A rocking beam joins a drive wheel and a castor at each side of a driverless vehicle, so that both stay on uneven floors. Positions are (along the vehicle from the wheel axle, height above ground), in mm.

- Pivot at (−200, 130): two flanged bushes, 39 outside and 14 long, pressed in from either face; up to 6.4 kN.
- Gear motor at (0, 100): 90 pilot, 130 flange, six M8 on a 114 circle; the wheel takes up to 3.9 kN.
- Castor pad, top at 170, centred at −480, with two M10 threads at −452 and −508; up to 2.9 kN. The castor trails by 38.
- A 20 mm stop pin is pressed in at (−315, 166).
- Between chassis wall and wheel there are 52 mm. Leave at least 5 on each side.
- Keep 25 clear of the ground and stay under 230.

Left and right sides are both needed, 48 pieces a year in all.

Both ends push up and the pivot pushes down, so the beam bends most at the pivot: 3.9 kN × 0.2 m = 780 N m. I make it about 121 mm deep there, and 40 mm thick, which leaves 6 mm to the wall and to the wheel. With the bush bore deducted this gives about 8 MPa.

The castor end has to pass over its pad and is only 42 mm deep. With the castor trailing outward it takes 2.5 kN, the lever to the start of that neck is 128 mm, and the stress is about 27 MPa.

At 48 a year I mill it from 6061-T6 plate. The outline is free, and the bores for pilot, bushes and stop pin come out square to the faces.

Motor pilot and bush bore have a lead-in on both faces, and the M8 threads go through. One piece therefore serves left and right. The pad's screws drop through 11 mm holes from the top edge. Round the motor the boss has a 70 mm radius, 5 mm more than its flange.

The part in FreeCAD (millimetres):

```python
"""Bogie beam."""

import math
import FreeCAD as App
import Part
from FreeCAD import Vector


def polar(radius, angle):
    return radius * math.cos(math.radians(angle)), radius * math.sin(math.radians(angle))


def ring(diameter, count, start=0):
    return [polar(diameter / 2, start + k * 360 / count) for k in range(count)]


def both(*values):
    return [side * value for value in values for side in (-1, 1)]


CLEAR = {3: 3.4, 4: 4.5, 5: 5.5, 6: 6.6, 8: 9, 10: 11, 12: 13.5}
LEAD_IN = 0.5
WHEEL_D = 200
GEAR_FLANGE = 130
GEAR_PCD = 114
GEAR_PILOT = 90
BOGIE_T = 40
BOGIE_TOP = 212
PIVOT = (-200, 130)
BUSH_D = 39
BOGIE_STOP = (-315, 166)
BOGIE_STOP_D = 20
CASTOR_H = 155
CASTOR_Y = 480
PAD_T = 15
PAD_Z = CASTOR_H + PAD_T
PAD_SCREW_Y = both(28)
UP = Vector(0, 0, 1)
DOWN = Vector(0, 0, -1)


def on(points, z):
    """Places on a face that looks up."""
    return [Vector(x, y, z) for x, y in points]


def shifted(points, at):
    return [(x + at[0], y + at[1]) for x, y in points]


def drill(places, d, depth, way=DOWN):
    return [Part.makeCylinder(d / 2, depth, place, way) for place in places]


def seat(centre, d, depth, lead_in=LEAD_IN):
    """A through bore for a pilot, a bearing or a seal, with a lead-in at each end."""
    x, y = centre
    top, bottom = Vector(x, y, depth), Vector(x, y, 0)
    return drill([top], d, depth) + [
        Part.makeCone(d / 2 + lead_in, d / 2, lead_in, top, DOWN),
        Part.makeCone(d / 2 + lead_in, d / 2, lead_in, bottom, UP),
    ]


def make_bogie_beam():
    """x runs along the base, y is the height above the ground."""
    axle, nose = WHEEL_D / 2, -CASTOR_Y - 55
    points = [(nose, PAD_Z), (-390, PAD_Z), (-240, 80), (0, axle - 55), (0, axle + 55), (-200, 195), (-380, BOGIE_TOP), (nose, BOGIE_TOP)]
    outline = Part.makePolygon(on(points + points[:1], 0))
    beam = Part.Face(outline).extrude(Vector(0, 0, BOGIE_T))

    # The seam of the boss lies inside the beam
    boss = Part.makeCylinder(GEAR_FLANGE / 2 + 5, BOGIE_T, Vector(0, axle, 0))
    boss.rotate(Vector(0, axle, 0), UP, 180)
    beam = beam.fuse(boss).removeSplitter()

    corners = [e for e in beam.Edges if e.BoundBox.ZLength > BOGIE_T / 2 and e.CenterOfMass.x > nose + 1]
    beam = beam.makeFillet(15, corners)

    holes = []
    for centre, d in (((0, axle), GEAR_PILOT), (PIVOT, BUSH_D)):
        holes += seat(centre, d, BOGIE_T)
    holes += drill(on(shifted(ring(GEAR_PCD, 6), (0, axle)), BOGIE_T), 8, BOGIE_T)
    holes += drill(on([BOGIE_STOP], BOGIE_T), BOGIE_STOP_D, BOGIE_T)
    holes += drill([Vector(y - CASTOR_Y, BOGIE_TOP, BOGIE_T / 2) for y in PAD_SCREW_Y], CLEAR[10], BOGIE_TOP - PAD_Z, Vector(0, -1, 0))
    return beam.cut(holes).removeSplitter()


result = make_bogie_beam()
Part.show(result)
```
